Soft support between a patient's spine and the plate that holds a belt to a lumbar box.

- Plate: hollow toward the wearer, radius 117 mm about a vertical axis, over 34 mm each side of the middle; flat beyond. It is 106 mm high.
- From 36 mm each side of the middle outward, the plate has key openings and screws that must stay in reach.
- Separate cushions, 10 mm thick, support the back further out.
- Load: the patient leaning back in a chair, over clothes.
- Sweat, daily wiping; it must come off for washing.
- 120 a year.

The cushion should lie on the hollow plate without pulling itself flat. I cut it from cloth-faced foam and shape it hot to the plate: 117 mm radius on the plate's side, 107 mm toward the wearer.

It is 10 mm thick, the same as the outer cushions, so the back rests on all of them. Its width is 40 mm along the curve at half its thickness, and 42 mm on the plate's side. It thus stays on the curved part of the plate, about 15 mm clear of the key openings, and a technician can reach them without removing it.

It is 94 mm high, 6 mm short of the plate at top and bottom, with 12 mm corner radii.

Hook-and-loop tape holds it, so it peels off for washing. Cutting and hot shaping need only a simple form, which suits 120 a year.

The part in build123d (millimetres):

```python
"""Spine cushion. The origin is in the middle of its width, on the face toward the wearer, at the height of the belt's top edge:
32 above the plate and 38 above the cushion. y is up, z points toward the plate."""

import math
from build123d import *

SPINE_R = 120
LUMBAR_T = 3
LUMBAR_Y = (-138, -32)
CUSHION_T = 10
CUSHION_HALF = 20


def oblong(x0, x1, y0, y1, radius=0):
    with BuildSketch(mode=Mode.PRIVATE) as outline:
        with Locations(((x0 + x1) / 2, (y0 + y1) / 2)):
            if 2 * radius >= min(x1 - x0, y1 - y0):
                SlotOverall(max(x1 - x0, y1 - y0), min(x1 - x0, y1 - y0), rotation=90 * (y1 - y0 > x1 - x0))
            elif radius:
                RectangleRounded(x1 - x0, y1 - y0, radius)
            else:
                Rectangle(x1 - x0, y1 - y0)
    return outline.sketch


def allowance(angle, radius, t):
    return math.radians(abs(angle)) * (radius + t / 2)


def bend_turn(angle, radius, t):
    """The turn of a bend that starts on x = 0, about its axis; a positive angle folds up."""
    axis_z = radius + t if angle > 0 else -radius
    return lambda part: Pos(0, 0, axis_z) * Rot(0, -angle * part, 0) * Pos(0, 0, -axis_z)


def beyond_bends(t, bends):
    """Where the flat pattern lies after these bends. A bend is (start point, heading across it, angle, inner radius)."""
    place = Location()
    for point, heading, angle, radius in bends:
        start = Location((*point, 0), (0, 0, heading))
        place = place * start * bend_turn(angle, radius, t)(1) * Pos(-allowance(angle, radius, t), 0, 0) * start.inverse()
    return place


def folded(flat, t, bends):
    """A flat pattern of thickness t, rolled along its bends one after the other."""
    def between(faces, x0, x1):
        window = Face.make_rect(x1 - x0, 4000, Plane(((x0 + x1) / 2, 0, 0)))
        return [f for face in faces if (common := face.intersect(window)) for f in common.faces() if f.area > 0.01]

    def section(face, x):
        ys = [v.Y for v in face.intersect(Edge.make_line((x, -2000), (x, 2000))).vertices()]
        return Wire.make_polygon([(0, min(ys), 0), (0, max(ys), 0), (0, max(ys), t), (0, min(ys), t)])

    rest, solids = flat.faces(), []
    for k, (point, heading, angle, radius) in enumerate(bends):
        start = Location((*point, 0), (0, 0, heading))
        place, length, turn = beyond_bends(t, bends[:k]) * start, allowance(angle, radius, t), bend_turn(angle, radius, t)
        rest = [start.inverse() * face for face in rest]
        solids += [place * Solid.extrude(face, (0, 0, t)) for face in between(rest, -2000, 0)]
        for zone in between(rest, 0, length):
            box = zone.bounding_box()
            if abs(zone.area - length * box.size.Y) < 0.01:
                axis = Axis((0, 0, radius + t if angle > 0 else -radius), (0, -math.copysign(1, angle), 0))
                solids.append(place * Solid.revolve(Face(section(zone, length / 2)), abs(angle), axis))
            else:
                parts = [(box.min.X + box.size.X * i / 16) / length for i in range(17)]
                solids.append(place * Solid.make_loft([turn(p) * section(zone, min(max(p * length, box.min.X + 1e-6), box.max.X - 1e-6)) for p in parts]))
        rest = [start * face for face in between(rest, length, 2000)]
    solids += [beyond_bends(t, bends) * Solid.extrude(face, (0, 0, t)) for face in rest]
    return solids[0].fuse(*solids[1:], tol=1e-3).clean().solid() if solids[1:] else solids[0]


def in_a_row(t, runs, start=0):
    """Bends across a strip, from (straight before it, angle, inner radius), and the x at which the last one ends."""
    bends = []
    for straight, angle, radius in runs:
        bends.append(((start + straight, 0), 0, angle, radius))
        start += straight + allowance(angle, radius, t)
    return bends, start


def across(shape, t):
    """The edges that run through the thickness."""
    return shape.edges().filter_by(lambda e: abs(e.length - t) < 0.01)


def both_ways(half):
    """The whole of a piece whose right half is given."""
    return half.fuse(half.mirror(Plane.YZ)).clean()


def curved_plate(t, radius, half_wrap, ys, corner):
    """A rectangle with round corners, rolled evenly to both sides of x = 0."""
    bends, end = in_a_row(t, [(0, -half_wrap, radius)])
    half = folded(oblong(0, end, *ys), t, bends)
    return both_ways(half.fillet(corner, across(half, t).sort_by(Axis.X)[-2:]))


LUMBAR_R = SPINE_R - LUMBAR_T
CUSHION_R, CUSHION_Y, CUSHION_CORNER = LUMBAR_R - CUSHION_T, (LUMBAR_Y[0] + 6, LUMBAR_Y[1] - 6), 12
CUSHION_WRAP = math.degrees(CUSHION_HALF / (CUSHION_R + CUSHION_T / 2))

with BuildPart() as cushion:
    add(curved_plate(CUSHION_T, CUSHION_R, CUSHION_WRAP, CUSHION_Y, CUSHION_CORNER))

result = cushion.part
```
